Along the top of a white toy robot's head runs a black crest that should stand slightly proud of the skull. The head is split across, and its two halves close round the crest from front and back. Measured from that seam and from the floor of the seat, the seat reaches 17.2 mm forward and 14.2 mm back. At its floor it is about 11.5 mm wide in front, 16.5 mm in the middle and 14.5 mm behind, and its walls lean inward by 7° all round. The skull's top is 8.3 mm above the floor. The rear wall has a pocket 0.6 mm deep on the centre line. A child's fingernails must not get the crest out. 100,000 are needed a year.

The seat already offers the fastening: its walls lean inward, so a crest with the same 7° lean is a dovetail that the closing head traps. It needs no screw, clip or glue. I leave 0.1 mm of gap round it. At 7° that gap alone would let the crest lift 0.1 / tan 7° = 0.8 mm off the floor before its walls bind, and it would rattle. So its front and rear walls each have two upright crush ribs 0.2 mm high, clear of the pocket. The crest is held down on the floor while the head closes, which squeezes each rib by 0.2 - 0.1 = 0.1 mm. The ribs end 1.2 mm up, where the skull still hides them.

It is moulded in black ABS, which gives the colour without paint. Its top follows the skull 1.1 mm higher, enough to read as a separate piece but too little to grip.

A solid crest would be about 9 mm thick in the middle and would sink as it cools. I vault it from below, following the outer curve, which leaves about 1.4 mm at the top. The hollow opens straight down, so a plain core forms it.

The gate is on the rear edge, where the seat's pocket leaves room for its scar.

The part in CadQuery (millimetres):

```python
"""Crest, placed as in the whole robot: the front is toward -y, the head's seam is at y = 0 and the floor of the seat at z = 254.1."""

import math
import cadquery as cq

DRAFT = 1.5
FRONT, BACK = -1, 1
HEAD = [(220.2, -12.4, 12.4, 18, 11.5, 2.3, 2.3), (223, -15.4, 15.4, 21.8, 15.2, 2.2, 2.2), (229, -18, 18, 24.8, 19.4, 2.15, 2.15), (238, -19.2, 19.2, 26, 21.6, 2.2, 2.2), (247, -18, 18, 24, 20.6, 2.2, 2.2),
        (255, -14.2, 14.2, 18.6, 16.4, 2.1, 2.1), (260, -9.2, 9.2, 12, 10.8, 2, 2), (262.4, -3.6, 3.6, 4.8, 4.4, 2, 2)]
CREST, CREST_Z, CREST_RISE = [(5.1, -16.4, 1), (7.6, -2, 20), (6.6, 13.4, 1)], 254.2, 1.1  # (x, y)
CREST_VAULT = [(-16.4, 4.3, 2.4), (-13, 4.9, 4.8), (-9, 5.6, 6.5), (-2, 6.6, 7.8), (5, 6.3, 7.4), (9, 6.1, 6.2), (13.4, 5.8, 3.6)]  # its hollow, as (y, half width, height)
CREST_RIBS, CREST_RIB = [(3.4, -16.8), (3.4, 13.8)], (0.7, 1.2)  # crush ribs that stand 0.2 out of its front and rear walls: (x, y); diameter at the top, and length


def along_y(u, v, h):
    return cq.Vector(u, h, v)


def crest_frame(u, v, h):
    return cq.Vector(u, v, CREST_Z + h)


def tan(degrees):
    return math.tan(math.radians(degrees))


def both_sides(half):
    """A symmetric outline from the points of its +u half."""
    return [*half, *((-p[0], *p[1:]) for p in reversed(half) if p[0])]


def is_flat(face):
    normal, centre = face.normalAt(), face.Center()
    return all(abs((edge.positionAt(0.5) - centre).dot(normal)) < 1e-4 for edge in face.Edges())


def lofted(wires, ruled=False):
    """A loft whose flat faces are true planes."""
    faces = cq.Solid.makeLoft(wires, ruled).Faces()
    faces = [cq.Face.makeFromWires(f.outerWire()) if f.geomType() != "PLANE" and is_flat(f) else f for f in faces]
    return cq.Solid.makeSolid(cq.Shell.makeShell(faces))


def contour(points, z, inset=0):
    """The closed outline through points (x, y, corner radius), drawn in by inset."""
    spots = [cq.Vector(x, y, z) for x, y, _ in points]
    corners = []
    for a, p, b, (_, _, radius) in zip(spots[-1:] + spots[:-1], spots, spots[1:] + spots[:1], points):
        into, out = (p - a).normalized(), (b - p).normalized()
        p = p + cq.Vector(-into.y - out.y, into.x + out.x, 0) * (inset / (1 + into.dot(out)))
        r, bend = radius - inset, math.acos(into.dot(out))
        leg, sag = r * math.tan(bend / 2), r / math.cos(bend / 2) - r
        corners.append((p - into * leg, p + (out - into).normalized() * sag, p + out * leg))
    edges = []
    for corner, following in zip(corners, corners[1:] + corners[:1]):
        edges += [cq.Edge.makeThreePointArc(*corner), cq.Edge.makeLine(corner[-1], following[0])]
    return cq.Wire.assembleEdges(edges)


def arch(frame, v, u0, u1, high, n0, n1, slope, base):
    """Half a section from u0 over its crown to u1. n: 2 is an ellipse, 6 nearly square; slope is the draft."""
    mid, half = (u0 + u1) / 2, (u1 - u0) / 2
    lean, fine = min(slope * abs(high - base), 0.6 * half), []
    for k in range(201):
        t, n = k * math.pi / 200, n0 if k < 100 else n1
        rise = abs(math.sin(t)) ** (2 / n) if 0 < k < 200 else 0
        fine.append((mid - (half - lean * rise) * math.copysign(abs(math.cos(t)) ** (2 / n), math.cos(t)), base + (high - base) * rise))
    run = [0]
    for a, b in zip(fine, fine[1:]):
        run.append(run[-1] + math.hypot(b[0] - a[0], b[1] - a[1]))
    points, i = [fine[0]], 0
    for k in range(1, 14):
        s = run[-1] * k / 14
        while run[i + 1] <= s:
            i += 1
        t = (s - run[i]) / (run[i + 1] - run[i])
        points.append(tuple(p + (q - p) * t for p, q in zip(fine[i], fine[i + 1])))
    points = [frame(u, v, h) for u, h in [*points, fine[-1]]]
    ways = [(frame(lean, v, way * (high - base)) - frame(0, v, 0)).normalized() * (run[-1] / 14) for way in (1, -1)]
    crown = cq.Edge.makeSpline(points, tangents=ways, parameters=[float(k) for k in range(15)], scale=False)
    return cq.Wire.assembleEdges([crown, cq.Edge.makeLine(points[-1], points[0])])


def resampled(rows, count):
    """Rows at even steps, on curves that pass through the given ones without overshooting."""
    steps = [math.hypot(b[0] - a[0], max(abs(q - p) for p, q in zip(a[1:4], b[1:4]))) for a, b in zip(rows, rows[1:])]
    rates = [[(q - p) / h for p, q in zip(a, b)] for a, b, h in zip(rows, rows[1:], steps)]
    slopes = [rates[0], *([2 * p * q / (p + q) if p * q > 0 else 0 for p, q in zip(a, b)] for a, b in zip(rates, rates[1:])), rates[-1]]
    out = []
    for i in range(count):
        s, k = i * sum(steps) / (count - 1), 0
        while k < len(steps) - 1 and s > steps[k]:
            s, k = s - steps[k], k + 1
        t, h = s / steps[k], steps[k]
        out.append([(1 + 2 * t) * (1 - t) ** 2 * a + t * (1 - t) ** 2 * h * p + t * t * (3 - 2 * t) * b + t * t * (t - 1) * h * q
                    for a, b, p, q in zip(rows[k], rows[k + 1], slopes[k], slopes[k + 1])])
    return out


def half_body(frame, rows, side, inset=0, past=0, count=16):
    """One side of a smooth body through rows (v, u0, u1, height on the -side, height on the +side, n0, n1).
    With inset its surface lies that far in; past carries it over the parting."""
    rows = resampled([(r[0], r[1], r[2], r[3 if side < 0 else 4], *r[5:]) for r in rows], count)
    wires = []
    for k, (v, u0, u1, high, n0, n1) in enumerate(rows):
        a, b = rows[max(k - 1, 0)], rows[min(k + 1, count - 1)]
        lean = [math.atan2(q - p, b[0] - a[0]) for p, q in ((b[1], a[1]), (a[2], b[2]), (a[3], b[3]))]
        mean = sum(lean) / 3
        shift = inset * math.sin(mean)
        drawn = [(inset - shift * math.sin(t)) / math.cos(t) for t in lean]
        steep = min(1 / math.cos(max(abs(lean[0]), abs(lean[1]))), 4)
        wires.append(arch(frame, v + shift, u0 + drawn[0], u1 - drawn[1], side * (high - drawn[2]), n0, n1, tan(DRAFT) * steep, -side * past))
    return lofted(wires)


def head_ball(side, inset=0):
    return half_body(along_y, HEAD, side, inset)


def crest_walls():
    outline, top = both_sides(CREST), 265
    return lofted([contour(outline, CREST_Z, -0.7), contour(outline, top, (top - CREST_Z) * tan(7) - 0.7)], ruled=True)


skull = head_ball(FRONT, -CREST_RISE).fuse(head_ball(BACK, -CREST_RISE))

d, long = CREST_RIB
ribs = (
    cq.Workplane("XY", origin=(0, 0, CREST_Z))
    .pushPoints([(way * x, y) for x, y in CREST_RIBS for way in (-1, 1)])
    .circle(d / 2 + long * tan(7))
    .extrude(long, taper=7)  # they lean with the walls
)

vault = half_body(crest_frame, [(y, -wide, wide, high, high, 4, 4) for y, wide, high in CREST_VAULT], 1, past=0.5)
front, rear = CREST[0][1], CREST[-1][1]
between_ends = (
    cq.Workplane("XY", origin=(0, (front + rear) / 2, CREST_Z - 1))
    .rect(24 - 2 * 0.6, rear - front - 2 * 0.6)
    .extrude(13, taper=7)
)
room = cq.Workplane(obj=vault).intersect(between_ends)

result = cq.Workplane(obj=skull).intersect(cq.Workplane(obj=crest_walls())).union(ribs).cut(room)
```
